Please design the landing leg of a 1.6 kg camera drone. Four are fitted to each craft, 80,000 a year.

Measure u outward from the craft's centre along the arm, and height from the floor. The arm offers a flat seat facing down at height 100.5 mm, from u = 87 to 116 and 18.5 mm wide. It has two 2.3 mm pilot holes, 9.5 mm deep, at u = 93 and 106, for 2.9 mm tapping screws with 5.5 mm heads driven from below. Between them, at u = 99.5, is a recess 4.5 mm across and 0.4 deep.

At the bottom the leg carries a stick-on rubber pad, 4 mm along u, 12 across and 1 thick, centred at u = 165.2.

A hard landing puts 80 N upward on one pad. The craft lands on grass and gravel, in dry weather from 0 to 40 °C. Users will replace broken legs themselves.

The foot stands well outboard of the seat, so 80 N bends the leg as well as pressing on it. I choose polycarbonate, which is tough and yields at about 62 MPa, and injection moulding for 80,000 a year.

The leg is a channel, open inward, with a 2.7 mm web and 2.8 mm walls. It deepens from about 6 mm near the foot to over 20 at the seat, as the lever grows. At height 41 the load acts 15.5 mm from the centroid: 1.24 N m over about 53 mm³, the modulus of the section square to the leaning leg, gives 23 MPa.

The leg leans outward all the way down and its sides splay 4°, so a mould that opens vertically releases it without slides. The top plate is 2.4 mm thick, which leaves 7.1 mm of a 9.5 mm screw in the arm. A pocket from below gives room for the screw heads. The gate's scar can hide in the seat's recess. The toe turns up so that it slides over grass.

The part in CadQuery (millimetres):

```python
"""Leg."""

import math
import cadquery as cq

DRAFT = 1.5
LEG = [(1, 165.5, 160.5), (20, 159.3, 153.5), (41, 152.5, 145.2), (58, 146.3, 137), (70, 141, 127.5), (82, 133, 114), (93, 123, 101.5), (100.5, 115, 93.5)]
LEG_HALF, LEG_SPLAY, LEG_WEB, LEG_WALL = 7.3, 4, 3, 2.8
LEG_TOP, PAD_T = LEG[-1][0], LEG[0][0]
LEG_TONGUE, TONGUE_L, TONGUE_H, LEG_PLATE = 88, 22, 5.5, 2.4
LEG_SCREWS = (93, 106)
FOOT = [(161.5, 1), (168, 1), (174, 4.5), (172.8, 7), (167.5, 4.2), (161.5, 4.2)]


def tan(degrees):
    return math.tan(math.radians(degrees))


def frame(length, width, radius, z, x=0):
    return cq.Sketch().rect(length, width).vertices().fillet(radius).reset().moved(cq.Location((x, 0, z)))


def slab(length, width, radius, z0, z1, draft=0, x=0):
    """A rectangle with round corners at z0 that runs to z1 and widens by the draft on its way."""
    grown = abs(z1 - z0) * tan(draft)
    return (
        cq.Workplane("XY")
        .placeSketch(frame(length, width, radius, z0, x), frame(length + 2 * grown, width + 2 * grown, radius + grown, z1, x))
        .loft(ruled=True)
    )


def smooth(rows, column, x):
    """A column's value at x, on a curve through the rows that never overshoots them."""
    xs, values = [r[0] for r in rows], [r[column] for r in rows]
    rates = [(b - a) / (q - p) for p, q, a, b in zip(xs, xs[1:], values, values[1:])]
    slopes = [rates[0], *(2 * p * q / (p + q) if p * q > 0 else 0 for p, q in zip(rates, rates[1:])), rates[-1]]
    k = min(max(sum(q <= x for q in xs) - 1, 0), len(xs) - 2)
    step = xs[k + 1] - xs[k]
    t = (x - xs[k]) / step
    return (1 - t) ** 2 * ((1 + 2 * t) * values[k] + t * step * slopes[k]) + t * t * ((3 - 2 * t) * values[k + 1] + (t - 1) * step * slopes[k + 1])


def leg_loft(web, wall, bottom, top, past):
    wires = []
    for k in range(17):
        z = bottom + (top - bottom) * k / 16
        outer, inner = smooth(LEG, 1, z), smooth(LEG, 2, z) - past
        near, far = LEG_HALF - wall + web * tan(LEG_SPLAY), LEG_HALF - wall + (outer - inner) * tan(LEG_SPLAY)
        outer -= web * math.hypot(1, smooth(LEG, 1, z + 0.5) - smooth(LEG, 1, z - 0.5)) * 0.9
        points = [(inner, -far, 0), (outer, -near, 0), (outer, near, 0), (inner, far, 0)]
        shape = cq.Face.makeFromWires(cq.Wire.makePolygon([cq.Vector(*p) for p in points], close=True))
        corners = [v for v in shape.Vertices() if v.Center().x > (inner + outer) / 2]
        wires.append(shape.fillet2D(0.6 if wall else 1.6, corners).outerWire().moved(cq.Location((0, 0, z))))
    return cq.Workplane(obj=cq.Solid.makeLoft(wires))


def leg_tongue():
    return slab(TONGUE_L, 14.6, 3, LEG_TOP, LEG_TOP - TONGUE_H, -DRAFT, x=LEG_TONGUE + TONGUE_L / 2)


def leg_room():
    """The channel on the leg's inner side."""
    pocket = slab(TONGUE_L, 10.4, 1.5, LEG_TOP - LEG_PLATE, LEG_TOP - TONGUE_H - 1, DRAFT, x=LEG_TONGUE + 1.8 + TONGUE_L / 2)
    screws = (
        cq.Workplane("XY", origin=(0, 0, LEG_TOP - 4))
        .pushPoints([(u, 0) for u in LEG_SCREWS])
        .circle(3.2 / 2)
        .extrude(4)
    )
    return leg_loft(LEG_WEB, LEG_WALL, -1, LEG_TOP - LEG_PLATE, 2).cut(leg_tongue()).union(pocket).union(screws)


def leg_form():
    toe = (
        cq.Sketch()
        .polygon([*FOOT, FOOT[0]])
        .vertices(cq.selectors.BoxSelector((165, 0, -1), (170, 10, 1)))
        .fillet(4)
        .reset()
        .vertices(cq.selectors.BoxSelector((170, 0, -1), (180, 10, 1)))
        .fillet(1)
        .reset()
    )
    foot = (
        cq.Workplane("XZ")
        .placeSketch(toe)
        .extrude(10, both=True)
        .intersect(slab(20.4, 2 * LEG_HALF + 1.4, 4, 0, 9, -DRAFT, x=FOOT[2][0] - 10))
    )
    return leg_loft(0, 0, PAD_T, LEG_TOP, 0).union(leg_tongue()).union(foot)


result = leg_form().cut(leg_room())
```
